A press's ram slides 200 mm and must not turn with its screw, which twists it with up to 12 N m. The piece that prevents this enters the aluminium housing from outside and engages a ground groove along the ram. Distances are from the ram's axis: the groove is 8 mm wide, its floor at 17.4, with unground corners of 0.5 mm radius, and the ram's surface is at 20. The housing has a 20 mm hole, an outer seat at 37 in a 40 mm pocket with an O-ring recess, and two M4 threads 31 mm apart along the ram. The ram has 0.05 mm of play in its bushes, and the tool may turn by half a degree in all. It runs greased for millions of strokes and should be replaceable. Quantity: 400 a year.

Wear on two small flanks decides this part, so it is 42CrMo4, turned, milled, induction-hardened and ground on the tongue.

The tongue is 7.97 mm wide, 0.03 mm less than the groove. With the ram's 0.05 mm of play the tool turns by 0.08 / 18.9 rad, about 0.25 degrees. It ends at 18.2, which is 0.3 mm clear of the unground corners, and bears on 1.35 mm of flank over some 18 mm of length. At 12 N m the force is 635 N, or about 26 MPa.

The rest is round, so it can be turned and fits a bored hole. A plug of 19.95 mm carries the side force into the housing close to the ram. If the key shifts under load, the plug's 0.05 mm of play in its hole adds to the tool's turn: 0.13 / 18.9 rad, about 0.4 degrees in all, still within the half degree. A 39 mm rim, 5 mm thick, sets the depth on the seat, covers the O-ring and takes two M4 screws, which also keep the tongue in line with the groove. Two screws out, and it can be changed.

The model, in build123d:

```python
"""Guide key. z = 0 is the housing's seat, 37 mm from the ram's axis; z points away from the ram, and x runs along it."""

import math
from build123d import *

EDGE = 0.5  # usual chamfer and lead-in
SPIGOT_PLAY = 0.05
CLEAR = {2.5: 2.7, 3: 3.4, 4: 4.5, 5: 5.5, 8: 9}


def polar(radius, *angles):
    return [(radius * math.cos(math.radians(a)), radius * math.sin(math.radians(a))) for a in angles]


KEY_PLUG_D = 20
KEY_RIM_D = 39
KEY_RIM_T = 5
KEY_SPAN = 31
KEY_PLAY, KEY_PLUG_L, KEY_TONGUE_H = 0.03, 16.5, 2.3  # ground tongue in a ground groove, clear of its unground corners: with the ram's play the tool turns 0.25 degrees
GROOVE_W = 8
GROOVE_R = 0.5
KEY_OUTSIDE = [(KEY_PLUG_D - SPIGOT_PLAY, -KEY_PLUG_L - KEY_TONGUE_H, 0), (KEY_RIM_D, 0, KEY_RIM_T)]


def contour(steps, inside=False):
    """The (diameter, z) corners of a stepped shaft or bore, with a chamfer on each corner that stands out."""
    way, points = 1 if inside else -1, []
    for k, (d, start, end, *given) in enumerate(steps):
        rear, front = given[0] if given and isinstance(given[0], tuple) else (given or [EDGE]) * 2
        rear *= k == 0 or way * (steps[k - 1][0] - d) > 0
        front *= k == len(steps) - 1 or way * (steps[k + 1][0] - d) > 0
        points += [(d + 2 * way * rear, start), (d, start + rear)] if rear else [(d, start)]
        points += [(d, end - front), (d + 2 * way * front, end)] if front else [(d, end)]
    return points


def half(points, to_axis=True):
    """Half of a round shape's section, on the XZ plane, from its (diameter, z) corners."""
    points = [(0, points[0][1]), *points, (0, points[-1][1])] if to_axis else points
    return Plane.XZ * Face(Wire.make_polygon([(d / 2, z) for d, z in points]))


def shaft(steps):
    return half(contour(steps))


with BuildPart() as key:
    revolve(shaft(KEY_OUTSIDE), Axis.Z)
    with BuildSketch(Plane.YZ):  # the tongue
        with Locations(*[(side * ((GROOVE_W - KEY_PLAY) / 2 + KEY_PLUG_D / 2), -KEY_PLUG_L) for side in (1, -1)]):
            RectangleRounded(KEY_PLUG_D, KEY_PLUG_D, GROOVE_R, align=(Align.CENTER, Align.MAX))
    extrude(amount=KEY_PLUG_D, both=True, mode=Mode.SUBTRACT)
    with Locations(*polar(KEY_SPAN / 2, 0, 180)):
        Hole(CLEAR[4] / 2)

result = key.part
```
